Operators note the height of a hand-set slide and come back to it later, so the fixed rail needs something to read. It goes on the rail's narrow front edge, 5 mm wide and 80 high, with M2 threads on the middle line 3 and 77 mm from the lower end. An index plate on the slider moves along its right side, 0.35 mm beyond the rail's edge. The index's middle line travels from 44.5 to 71 mm, and should meet a main line at 71; its outer lines lie 4.5 mm above and below. It has eleven lines 0.9 mm apart, a vernier that reads tenths of a millimetre. The scale gets wiped with solvents. One per machine, 60 machines a year.

Solvent wipes off print, so the lines are engraved in 304 stainless, on the same laser that cuts the outline. The strip is 0.5 mm thick and the lines 0.15 wide and 0.3 deep.

A width of 4.5 mm keeps it inside the 5 mm edge, with 0.6 mm between its lines and the index plate. It is 79 mm long, half a millimetre short at each end, and has two 2.2 mm holes.

There is a line at every millimetre from 20 to 74. They run out to the right edge, where the index passes, so the eye has no gap to bridge but the 0.6 mm. Lines are 1.5 mm long, and every fifth is 2.8, counted from 71 so that the top position falls on a main line.

Without figures an operator couldn't note a height without counting lines. So 0 to 30 in fives are engraved too, 1.5 mm high, just above the main lines from 41 to 71, and the top position reads 30. Left of the short lines there is 3 mm for them, and two digits take 2. Their strokes are straight, and as wide and deep as the lines.

The lines go on past 71 for the index's upper lines. With the middle line at 69.4, 70.3 or 70.4, the index line that should match needs a line at 73 or 74, and on a scale that ended at 72 the tenth couldn't be read. Both lines stay clear of the upper screw's head, which begins at 75.

CAD program (FreeCAD, mm):

```python
"""Scale."""

import FreeCAD as App
import Part
from FreeCAD import Vector

SLIDE_L = 80
SLIDER_Z = 71
END_SCREW_Z = (3, 77)
SCALE_W = 4.5
SCALE_T = 0.5
SCALE_TICKS = range(20, 75)  # the vernier needs lines up to 74
TICK = (0.15, 0.3)
FIGURED = range(41, 72, 5)  # the main lines that bear 0 to 30
FIGURE_H, FIGURE_PITCH = 1.5, 1.2
FIGURE_AT = (-0.525, 0.45)  # the last digit's lower left corner, above its main line
FIGURE_GRID = (FIGURE_H - TICK[0]) / 2
# Each digit's strokes on a grid one wide and two high, as (left, low, right, high)
STROKES = {
    "0": [(0, 0, 1, 0), (0, 2, 1, 2), (0, 0, 0, 2), (1, 0, 1, 2)],
    "1": [(1, 0, 1, 2)],
    "2": [(0, 2, 1, 2), (1, 1, 1, 2), (0, 1, 1, 1), (0, 0, 0, 1), (0, 0, 1, 0)],
    "3": [(0, 2, 1, 2), (0, 1, 1, 1), (0, 0, 1, 0), (1, 0, 1, 2)],
    "5": [(0, 2, 1, 2), (0, 1, 0, 2), (0, 1, 1, 1), (1, 0, 1, 1), (0, 0, 1, 0)],
}
CLEARANCE = {1.6: 1.8, 2: 2.2, 2.5: 2.9, 3: 3.4, 4: 4.5, 5: 5.5}
SCALE_MARKS = [(z, SCALE_W / 2 - (1.5 if (SLIDER_Z - z) % 5 else 2.8), SCALE_W / 2) for z in SCALE_TICKS]
low = 0.5
high = SLIDE_L - 0.5
holes = END_SCREW_Z
screw = 2
marks = SCALE_MARKS


def groove(x, y, length, width):
    """A cutter sunk into the top face, from its lower left corner."""
    return Part.makeBox(length, width, TICK[1], Vector(x, y, SCALE_T - TICK[1]))


rule = Part.makeBox(SCALE_W, high - low, SCALE_T, Vector(-SCALE_W / 2, low, 0))
rule = rule.makeFillet(0.5, [e for e in rule.Edges if e.BoundBox.ZLength > SCALE_T / 2])
for z in holes:
    rule = rule.cut(Part.makeCylinder(CLEARANCE[screw] / 2, SCALE_T + 2, Vector(0, z, -1)))

grooves = []
for z, start, end in marks:
    grooves.append(groove(start, z - TICK[0] / 2, end - start, TICK[0]))
for z in FIGURED:
    for k, digit in enumerate(reversed(str(z - FIGURED[0]))):
        x, y = FIGURE_AT[0] - k * FIGURE_PITCH, z + FIGURE_AT[1]
        for x1, y1, x2, y2 in STROKES[digit]:
            grooves.append(
                groove(
                    x + FIGURE_GRID * x1 - TICK[0] / 2,
                    y + FIGURE_GRID * y1 - TICK[0] / 2,
                    FIGURE_GRID * (x2 - x1) + TICK[0],
                    FIGURE_GRID * (y2 - y1) + TICK[0],
                )
            )
engraving = grooves[0].multiFuse(grooves[1:]).removeSplitter()

result = rule.cut(engraving).removeSplitter()
Part.show(result)
```
